Hands that are often oily lift a sheet-metal folder's leaf by two steel tubes, up to four times a minute and with as much as 400 N each, and each tube needs a grip that neither slips in the hand nor creeps off. The tube is 27 mm across with a 3 mm wall, lies level, and ends in a plain cut that must be covered; measured from that end, a post stands in the way at 128 mm. Shops are unheated, the grip is pushed on by hand after painting, and the yearly need is 1,000.

Nothing but its own tension holds this grip, so the bore is 26.2 mm and the 27 mm tube stretches it by 3 %. The bore takes 96 mm of tube, short of the post, and a 4 mm end wall covers the cut. An 8 mm hole in that wall lets air out as the grip is pushed on.

The outside is a barrel, 31 mm at its ends and 36 mm in the middle, which fills the palm. A rounded collar, 35 mm across, stops the hand at the closed end.

Four panels of 14 grooves give hold when the rubber is oily. The grooves are 1.5 mm deep in the middle and get shallower toward the ends as the barrel narrows, so at least 3.4 mm of rubber stays under them. 

NBR stands up to oil and grease. The grip is moulded in rubber round a mandrel, which is drawn out through the open mouth.

The part in CadQuery (millimetres):

```python
"""Grip. A barrel with four ribbed panels and a collar at its closed end; the tube stretches it by 3 %.

z runs along the tube, which lies level in use, from the outer face of the closed end; the tube's cut end is at z = 4."""

import cadquery as cq

HANDLE_D = 27
GRIP_L = 100
GRIP_END = 4
GRIP_BORE = HANDLE_D - 0.8
GRIP_NECK, GRIP_BELLY, GRIP_COLLAR, GRIP_COLLAR_L, GRIP_THROAT, GRIP_VENT = 31, 36, 35, 6, 12, 8
GRIP_RIBS, GRIP_RIB_PITCH, GRIP_GROOVE_W, GRIP_GROOVE_DEEP, GRIP_PANEL = 14, 4, 1.6, 1.5, 60

neck, belly, collar, bore, vent = (d / 2 for d in (GRIP_NECK, GRIP_BELLY, GRIP_COLLAR, GRIP_BORE, GRIP_VENT))
middle = (GRIP_THROAT + GRIP_L) / 2

panel = (
    cq.Workplane("XZ")
    .pushPoints([(belly, middle + (i - (GRIP_RIBS - 1) / 2) * GRIP_RIB_PITCH) for i in range(GRIP_RIBS)])
    .rect(2 * GRIP_GROOVE_DEEP, GRIP_GROOVE_W)
    .revolve(GRIP_PANEL, (0, 0, 0), (0, 1, 0))
)

grip = (
    cq.Workplane("XZ")
    .moveTo(neck, GRIP_L)
    .lineTo(bore, GRIP_L)
    .lineTo(bore, GRIP_END)
    .lineTo(vent, GRIP_END)
    .lineTo(vent, 0)
    .lineTo(collar, 0)
    .lineTo(collar, GRIP_COLLAR_L)
    .lineTo(neck, GRIP_THROAT)
    .threePointArc((belly, middle), (neck, GRIP_L))
    .close()
    .revolve(360, (0, 0, 0), (0, 1, 0))
    .edges("%CIRCLE")
    .filter(lambda e: abs(e.radius() - collar) < 1e-4)
    .fillet(GRIP_COLLAR_L / 2)
)
for i in range(4):
    grip = grip.cut(panel.rotate((0, 0, 0), (0, 0, 1), (90 - GRIP_PANEL) / 2 + 90 * i))

result = grip
```
